- Closes the lower end of a sealed electrical cabinet in a workshop cart.
- The cabinet's body is a channel of 2 mm sheet: 540 mm wide inside, 140 deep from the inner face of its back, with an outside bend radius of 4.5 mm.
- A thick frame stands across the channel's open front, at 140 mm.
- An aerial cable leaves downward through a rubber grommet, which fits an 8 mm hole in 2 mm sheet. Datum: the middle of the back's inner face. The hole is 236 mm to the right and 45 mm forward.
- No equipment stands on it.
- Conductive dust must stay out for good, and heat leaves only through the walls.
- 100 a year.

Nothing rests on this plate, so tightness is the whole task. It is 2 mm DC01, the thickness that the grommet needs and the same as the channel, so both edges melt alike when they are welded.

I lay it across the channel's end instead of setting it inside. The seam then runs along the outside, where the torch reaches it in one pass, and the cabinet keeps its full inner height. The plate follows the channel's outer faces: 544 mm wide and 142 deep. Its two rear corners have the 4.5 mm radius of the bends, since square corners would stand out past the seam. The front corners stay square and meet the frame. The front edge is welded to the frame along its whole length, in a seam of its own, with the arc held toward the thicker steel.

The only opening is the 8 mm hole for the grommet. The grommet's 5 mm bore has no squeeze on the 5 mm cable, so alone it stops chafing but does not keep dust out for good. So once the cable is in, I have the grommet sealed from inside the cabinet with a bead of silicone-free polyurethane. The bead covers the whole grommet, from the cable's sheath to the plate round the rim, and cures before the cabinet is closed. A new cable needs a new bead. Silicone is wrong here: in a closed box its vapour can leave an insulating film on relay contacts. Laser cutting gives outline and hole in one go, and no edge needs bending.

The part in CadQuery (millimetres):

```python
"""Cabinet floor.

Drawn upside down: z points down, y forward, and x to the right as seen from the cabinet's open front.
The origin lies on the channel's lower end, 210 straight below the middle of the back's inner face.
"""

import cadquery as cq

CABINET = (540, 420, 140)
CABINET_T = 2
SHEET_R = 2.5
WIRE_DEPTH = 45
GROMMET_X = 236
GROMMET_HOLE = 8  # once the cable is in, polyurethane sealant covers the grommet from inside

aerial = True

w, d = CABINET[0] / 2 + CABINET_T, CABINET[2]
end = (
    cq.Workplane("XY", origin=(0, -CABINET_T, 0))
    .box(2 * w, d + CABINET_T, CABINET_T, centered=(True, False, False))
    .edges("|Z and <Y")
    .fillet(SHEET_R + CABINET_T)
)
if aerial:
    end = end.cut(
        cq.Workplane("XY")
        .moveTo(GROMMET_X, WIRE_DEPTH)
        .circle(GROMMET_HOLE / 2)
        .extrude(CABINET_T)
    )

result = end
```
